A robot's 16 kg battery is lifted into its belly from below and must stay up while the hatch under it is off. Four of these catches hold it, and one technician frees them with a hex key, but only once a jack under the battery has taken its weight.
- Each turns on an M6 screw that goes up into a steel ledge. The ledge's underside is level with the battery's.
- The screw's axis is 11 mm outside the battery's end face.
- The closed hatch lies 8 mm below the ledge, and nothing may touch it.
- Turned aside, the catch must let the battery pass.
- Design for a 5 g jolt: 200 N on each catch.
- Damp, some road dirt.
- 160 a year.

A flat finger that swings under the battery is enough, laser cut from 6 mm S235 and zinc plated. Its countersunk screw lies flush, so catch and head together leave 2 mm above the hatch.

The finger is 18 mm wide with round ends. It reaches 24 mm from the screw, so 13 mm of it lies under the battery. After a quarter turn only its half width of 9 mm points that way, and the battery passes with 2 mm to spare. The screw need only be slackened, not taken out.

The weakest section is at the countersink. Counting only the 4.6 mm of width left beside it, and the whole 200 N at the tip, 200 × 24 / (4.6 × 6² / 6) gives 174 MPa, below the steel's 235.

The part in OpenSCAD (millimetres):

```openscad
// Turn button. Four of them carry the battery, whether the hatch is on or not; slackened, each swings clear.

$fn = 96;

CLEAR = 6.6;         // M6 clearance
FOOT_T = 6;
BUTTON_W = 18;
BUTTON_REACH = 24;
SINK = 2.24 * 6;     // countersink diameter, M6
eps = 0.01;

// Clearance hole up from z = 0, countersunk for ISO 10642.
module sunk(d, depth, sink) {
    translate([0, 0, -eps])
        cylinder(h = depth + 2 * eps, d = d);
    translate([0, 0, -eps])
        cylinder(h = (sink - d) / 2 + eps, r1 = sink / 2 + eps, r2 = d / 2);
}

difference() {
    linear_extrude(FOOT_T)
        hull() {
            circle(d = BUTTON_W);
            translate([0, BUTTON_W / 2 - BUTTON_REACH])
                circle(d = BUTTON_W);
        }
    sunk(CLEAR, FOOT_T, SINK);
}
```
